In a two-stage planetary gearhead, this gear takes the torque of the first carrier to three output planets. z = 0 is the front end of its teeth, with z to the rear.

Requirements:
- Mesh with three planets of 24 teeth, module 0.5, 20 degrees, centres 18 mm from the axis, lying between z = 0 and 13.3.
- Run at the front in a 686 bearing (6 x 13 x 5), z = -5.5 to -0.5.
- Carry the carrier plate at the rear: 16 mm H7 bore, 3.5 mm thick, front face at z = 17.
- Pass through a 26 mm bore in the planet cage, which ends at z = 16.5.
- Hold a 5 mm ball on the axis that meets the flat end of the input sun, at z = 20.8, after 0.3 mm of float.
- Transmit 4.8 N m at peak, reversing, at 600 rpm, in grease for life.
- Quantity: 2,000 a year.

A centre distance of 18 mm less the planet's 6 mm leaves a 12 mm pitch radius, so the sun has 48 teeth. Each mesh carries 4.8 N m / (3 x 12 mm) = 133 N. 16MnCr5 is turned, hobbed and case-hardened for wear, then ground at nose and spigot.

The teeth are 13.5 mm long and cover the planets through their end play. At 25 mm over the tips they pass the cage's 26 mm bore. Behind them the neck drops to 20 mm, below the 22.75 mm root, so the hob runs out freely. The neck's end is the shoulder for the carrier plate.

The 16.05 mm spigot is pressed into the plate, so the torque needs no key or weld. In front, an 8 mm collar touches only the bearing's inner ring and keeps the teeth off the outer one. A cup 5.1 mm across and 4.5 mm deep lets the ball stand 0.5 mm proud, which leaves the 0.3 mm of float.

CAD program (build123d, mm):

```python
"""Second sun."""

from math import acos, cos, degrees, pi, radians, sin, tan
from build123d import *

EDGE_BREAK = 0.3
BEARING_GRIP = 0.005  # a k5 journal is so much over its bearing's bore
PILOT_BEARING = (6, 13, 5)  # 686
MODULE, PRESSURE_ANGLE, BACKLASH = 0.5, 20, 0.02
SECOND_SUN_TEETH = 48
WINDOW_Y = 34
PILOT_BEARING_Y = WINDOW_Y - PILOT_BEARING[2]
CARRIER_Y = 51.5
CARRIER_BORE = 16
SECOND_SUN_Y, SECOND_SUN_FACE, SUN_NECK_D, SUN_COLLAR_D, SUN_SPIGOT = 34.5, 13.5, 20, 8, 3
SUN_GRIP = 0.05  # the spigot is x6 in the plate's H7 bore
SUN_END_Y = CARRIER_Y + SUN_SPIGOT
BALL_CUP_D = 5.1
BALL_CUP = 4.5


def polar(r, angle):
    return r * cos(radians(angle)), r * sin(radians(angle))


def half_section(points):
    """A closed outline of (diameter, z) points, to revolve about z."""
    with BuildSketch(Plane.XZ) as section:
        with BuildLine():
            Polyline(*[(d / 2, z) for d, z in points], close=True)
        make_face()
    return section.sketch


def solid_of(contour):
    """The half section between a contour and the axis."""
    return half_section([(0, contour[0][1]), *contour, (0, contour[-1][1])])


def circles(places, d, plane=Plane.XY):
    with BuildSketch(plane) as sketch:
        with Locations(*places):
            Circle(d / 2)
    return sketch.sketch


def level(z):
    return Plane.XY.offset(z)


def tooth_points(teeth, addendum, dedendum, thinning, rounding):
    """The root's radius, then radius and half angle of an involute tooth at the start, the middle and the tip of its flank."""
    pitch_r, alpha = MODULE * teeth / 2, radians(PRESSURE_ANGLE)
    base_r, root_r, tip_r = pitch_r * cos(alpha), pitch_r - dedendum * MODULE, pitch_r + addendum * MODULE

    def half_angle(r):
        a = acos(min(base_r / r, 1))
        return degrees((pi * MODULE / 2 - thinning) / 2 / pitch_r + tan(alpha) - alpha - tan(a) + a)

    start = max(base_r, root_r + rounding * MODULE)
    return root_r, *[(r, half_angle(r)) for r in (start, (start + tip_r) / 2, tip_r)]


def gear_outline(teeth, z=0, addendum=1, dedendum=1.25, thinning=BACKLASH, rounding=0.35):
    """Spur teeth with round roots, the first centred on +x."""
    root_r, start, middle, tip = tooth_points(teeth, addendum, dedendum, thinning, rounding)
    step = 360 / teeth

    def on_tooth(k, flank_point, side):
        return (*polar(flank_point[0], k * step + side * flank_point[1]), 0)

    with BuildSketch(level(z)) as outline:
        arcs = [three for k in range(teeth) for three in (
            [on_tooth(k, p, -1) for p in (start, middle, tip)], [on_tooth(k, tip, side) for side in (-1, 0, 1)],
            [on_tooth(k, p, 1) for p in (tip, middle, start)], [on_tooth(k, start, 1), on_tooth(k + 0.5, (root_r, 0), 0), on_tooth(k + 1, start, -1)])]
        make_face([Edge.make_three_point_arc(*three) for three in arcs])
    return outline.sketch


def tip_diameter(teeth):
    return MODULE * (teeth + 2)


def second_sun_contour(stock=0):
    """From the pilot nose over the tips of the teeth to the spigot; stock is left on the diameters that are ground."""
    nose, spigot, tip = PILOT_BEARING[0] + BEARING_GRIP + stock, CARRIER_BORE + SUN_GRIP + stock, tip_diameter(SECOND_SUN_TEETH)
    teeth_end, end = SECOND_SUN_Y + SECOND_SUN_FACE, SUN_END_Y
    points = [(nose - 2 * EDGE_BREAK, PILOT_BEARING_Y), (nose, PILOT_BEARING_Y + EDGE_BREAK), (nose, WINDOW_Y), (SUN_COLLAR_D, WINDOW_Y),
              (SUN_COLLAR_D, SECOND_SUN_Y), (tip, SECOND_SUN_Y), (tip, teeth_end), (SUN_NECK_D, teeth_end), (SUN_NECK_D, CARRIER_Y),
              (spigot, CARRIER_Y), (spigot, end - EDGE_BREAK), (spigot - 2 * EDGE_BREAK, end)]
    return [(d, y - SECOND_SUN_Y) for d, y in points]


def tooth_gaps(teeth, face):
    with BuildPart() as gaps:
        Cylinder(tip_diameter(teeth) / 2 + 1, face, align=(Align.CENTER, Align.CENTER, Align.MIN))
        extrude(gear_outline(teeth, addendum=1.2), face, dir=(0, 0, 1), mode=Mode.SUBTRACT)
    return gaps.part


with BuildPart() as sun:
    revolve(solid_of(second_sun_contour()), Axis.Z)
    add(tooth_gaps(SECOND_SUN_TEETH, SECOND_SUN_FACE), mode=Mode.SUBTRACT)
    extrude(circles([(0, 0)], BALL_CUP_D, level(SUN_END_Y - SECOND_SUN_Y)), -BALL_CUP, mode=Mode.SUBTRACT)

result = sun.part
```
